Four M16 bolts clamp a live welding arm between two earthed cheeks, and no bolt may touch the arm. Each bolt gets two of these bushes, one from either side.

From outside in, a bush passes a cheek of 20 mm, a loose plate of 10 mm, and half of the 40 mm arm. Cheek and arm have 22 mm holes, and the bush must locate them to each other. Outside, a steel washer, 17 mm bore and 40 across, presses with 60 kN and must be kept off the cheek.

The arm is live at 10 V, and the gun is wet at times. Under the gun's push the joint sees some 1.7 kN m, mostly held by friction. With eight to a gun we need 3,200 a year.

The bush is both insulator and dowel, so it is turned from phenolic laminate rod, which holds its size under load where a softer plastic would creep.

The shank is 21.96 mm, 0.04 under the holes, so cheek and arm line up on it. The bore is 16.5, which leaves a wall of 2.7 mm round the bolt.

From the cheek's face to the arm's middle is 50 mm. The shank is 49 long, so two opposite bushes end 2 mm apart and never meet. If they did, they would carry the bolt's load end to end and leave the joint loose.

The flange is as wide as the washer, 40 mm, and 3 thick. It bears on π/4 × (40² − 22²) = 877 mm², so 60 kN gives 68 MPa. A narrower flange would raise that quickly. A small chamfer leads the shank in. The shape is round throughout, so a bar lathe turns and parts all 3,200.

CAD program (build123d, mm):

```python
"""Insulating bush."""

from build123d import *

SLIP = 0.04
GUN_HALF = 50
C_BUSH = (16.5, 22, 40)
C_WASHER_T = 3


def rounded(corners):
    """A polygon of (x, y) corners; a third number rounds that corner."""
    with BuildSketch() as outline:
        Polygon(*[corner[:2] for corner in corners], align=None)
        for x, y, *radius in corners:
            if radius and radius[0]:
                fillet(outline.vertices().sort_by_distance((x, y, 0))[0], radius[0])
    face = outline.face()
    return face if face.normal_at().Z > 0 else -face


def turned(plane, profile):
    """A body of revolution about the normal of plane, from (diameter, height) corners."""
    with BuildPart() as body:
        revolve(Plane(plane.origin, plane.x_dir, -plane.y_dir) * rounded([(d / 2, *rest) for d, *rest in profile]), Axis(plane.origin, plane.z_dir))
    return body.part.solid()


def bush_profile():
    bore, shank, flange = C_BUSH
    return [(bore, 1 - GUN_HALF), (shank - 1, 1 - GUN_HALF), (shank - SLIP, 2 - GUN_HALF), (shank - SLIP, 0), (flange, 0), (flange, C_WASHER_T), (bore, C_WASHER_T)]


with BuildPart() as bush:
    add(turned(Plane.XY, bush_profile()))

result = bush.part
```
